- The outer half of a clamp that holds two folding propeller blades on a motor.
- Datum: the face toward the blades is z = 0, with the shaft's axis at x = y = 0.
- The clamp's other half is a flat seat at z = −14, with holes for four M5 screws at (±15, ±15).
- Blades pivot at (±58, 0) on shoulder bolts, 10 mm thick and 20 mm long under a 16 mm head. The shoulder ends on the seat.
- Each blade's eye is 40 mm across. Washers of 34 mm and a disc spring fill the rest of the 14 mm gap.
- A blade's neck is 36 mm wide, and must fold at least 100° each way.
- Each blade pulls outward with 5.6 kN at 2,000 rpm; the seat takes about half.
- Outdoors, hosed down. 160,000 a year.

A broken cap throws a blade, and the pull comes back with every flight, so I forge it in 7075-T6 rather than cast it. The 20 mm shoulder less the 14 mm gap sets the plate at 6 mm. Half the pull, 2.8 kN, then bears on the 10 mm hole with 47 MPa.

A block of 46 mm square reaches down to the seat. It takes the four screws, so their clamping never squeezes the blades. It is hollow in the middle to save mass, and is narrow enough for the necks to fold past it. The plate's ends are rounded at 19 mm and reach 23 mm past the pivots, which backs the disc springs fully.

The forging has 5° draft. Sharp corners where the block and the boss on top meet the plate would cause laps in forging and start fatigue cracks. So the block's root has a 3 mm radius, and the boss's root 2 mm, which still clears the screw heads. Block, pivot lands and reamed holes are cut in one set-up, so that the 14 mm gap and the pivots agree.

The model, in build123d:

```python
"""Blade cap."""

from collections import namedtuple
from build123d import *

PIVOT_R, PIVOT_D, CLAMP_SCREW_XY = 58, 10, 15
CLAMP_GAP = 14
CAP_T = 6
CAP_BLOCK = 46
BLADE_WASHER_D = 34
SINK_D = 11.2  # ISO 10642 M5
PITCH = {3: 0.5, 4: 0.7, 5: 0.8, 6: 1, 8: 1.25, 10: 1.5}
CLEAR = {3: 3.4, 4: 4.5, 5: 5.5, 6: 6.6, 8: 9}
SIDES = (1, -1)
CUT = Mode.SUBTRACT
Z = Vector(0, 0, 1)


def spot(place, *point):
    """A point given in a place's own coordinates."""
    return (place * Pos(Vector(*point))).position


def heading(place, way):
    return spot(place, way) - place.position


def facing(at, way, x_dir=None):
    return Plane(origin=at, z_dir=way, x_dir=x_dir).location


def rounded(w, h, r=0, at=((0, 0),)):
    with BuildSketch() as sketch:
        with Locations(*at):
            RectangleRounded(w, h, r) if r else Rectangle(w, h)
    return sketch.sketch


def discs(d, at=((0, 0),)):
    with BuildSketch() as sketch:
        with Locations(*at):
            Circle(d / 2)
    return sketch.sketch


def outline(points):
    """A polygon; a third number rounds that corner."""
    turn = sum(a[0] * b[1] - a[1] * b[0] for a, b in zip(points, [*points[1:], points[0]]))
    with BuildSketch() as sketch:
        Polygon(*[tuple(p[:2]) for p in points[::1 if turn > 0 else -1]], align=None)
        for p in points:
            if len(p) > 2:
                fillet(sketch.vertices().sort_by_distance((p[0], p[1], 0))[0], p[2])
    return sketch.sketch


FLAT = Location()


def pad(sketch, z0, z1, draft=0, mode=Mode.ADD, on=FLAT):
    """Extrudes a sketch from z0 to z1, narrowing by the draft as it goes."""
    with BuildPart() as feature:
        extrude(sketch, amount=abs(z1 - z0), dir=Z, taper=draft)
        if z1 < z0:
            mirror(about=Plane.XY, mode=Mode.REPLACE)
    add(on * Pos(0, 0, z0) * feature.part, mode=mode)


def turned(profile, mode=Mode.ADD, on=FLAT):
    """Revolves a profile of (radius, height) about the z of a place."""
    with BuildPart() as feature:
        revolve(Plane.XZ * outline(profile), Axis.Z)
    add(on * feature.part, mode=mode)


Drilling = namedtuple("Drilling", "at along d depth kind", defaults=["plain"])  # kind: plain, tap, fine (a fine thread right through), ream or sink


def drillings(points, z, d, depth, kind="plain", on=FLAT, way=-1):
    """Holes that start at height z of a place and run down its z (way=1: up)."""
    return [Drilling(spot(on, u, v, z), heading(on, Z * way), d, depth, kind) for u, v in points]


def tap_drill(d):
    return round(d - PITCH[d] + 0.01, 1)


def drill(holes):
    tools = []
    for hole in holes:
        r, end = hole.d / 2, -hole.depth
        profile = [(0, 1), (r, 1), (r, end), (0, end - 0.6 * r)]
        if hole.kind == "tap":
            core, floor = tap_drill(hole.d) / 2, end - 2 * PITCH[hole.d]
            profile = [*profile[:3], (core, end), (core, floor), (0, floor - 0.6 * core)]
        if hole.kind == "sink":
            profile = [(0, 1), (SINK_D / 2 + 1, 1), (r, r - SINK_D / 2), *profile[2:]]
        with BuildPart() as tool:
            turned(profile, on=facing(hole.at, -hole.along))
        tools.append(tool.part)
    add(tools, mode=CUT)


CLAMP_SCREWS = [(u * CLAMP_SCREW_XY, v * CLAMP_SCREW_XY) for u in SIDES for v in SIDES]
PIVOTS = [(s * PIVOT_R, 0) for s in SIDES]
CLAMP_OUTLINE = [(0, -33, 70), (PIVOT_R + 23, -19, 19), (PIVOT_R + 23, 19, 19), (0, 33, 70), (-PIVOT_R - 23, 19, 19), (-PIVOT_R - 23, -19, 19)]
FORGE_DRAFT, FORGE_STOCK = 5, 1
BLOCK_ROOT_R, BOSS_ROOT_R = 3, 2  # against laps and fatigue cracks
CAP_HOLES = drillings(PIVOTS, 0, PIVOT_D, CAP_T + 1, "ream", way=1) + drillings(CLAMP_SCREWS, -CLAMP_GAP, CLEAR[5], CLAMP_GAP + CAP_T + 1, way=1)


def blade_cap_forging():
    with BuildPart() as cap:
        pad(outline(CLAMP_OUTLINE), 0, CAP_T, FORGE_DRAFT)
        fillet(cap.edges().group_by(Axis.Z)[-1], 2)
        pad(discs(BLADE_WASHER_D + 2, PIVOTS), 0, -FORGE_STOCK, 30)
        pad(rounded(CAP_BLOCK, CAP_BLOCK, 9), 0, -CLAMP_GAP - FORGE_STOCK, FORGE_DRAFT)
        fillet(cap.edges().filter_by_position(Axis.Z, -0.1, 0.1).sort_by_distance((0, 0, 0))[:8], BLOCK_ROOT_R)  # the block's four sides and four corners
        turned([(0, CAP_T - 1), (17, CAP_T - 1), (17, CAP_T), (15, CAP_T, BOSS_ROOT_R), (11, CAP_T + 9, 4), (0, CAP_T + 9)])
        turned([(0, -1), (10, -1, 4), (13, -CLAMP_GAP - 2), (0, -CLAMP_GAP - 2)], CUT)
    return cap.part


with BuildPart() as cap:
    add(blade_cap_forging())
    split(bisect_by=Plane.XY.offset(-CLAMP_GAP), keep=Keep.TOP)
    pad(discs(BLADE_WASHER_D + 4, PIVOTS), 0, -2, mode=CUT)
    drill(CAP_HOLES)

result = cap.part
```
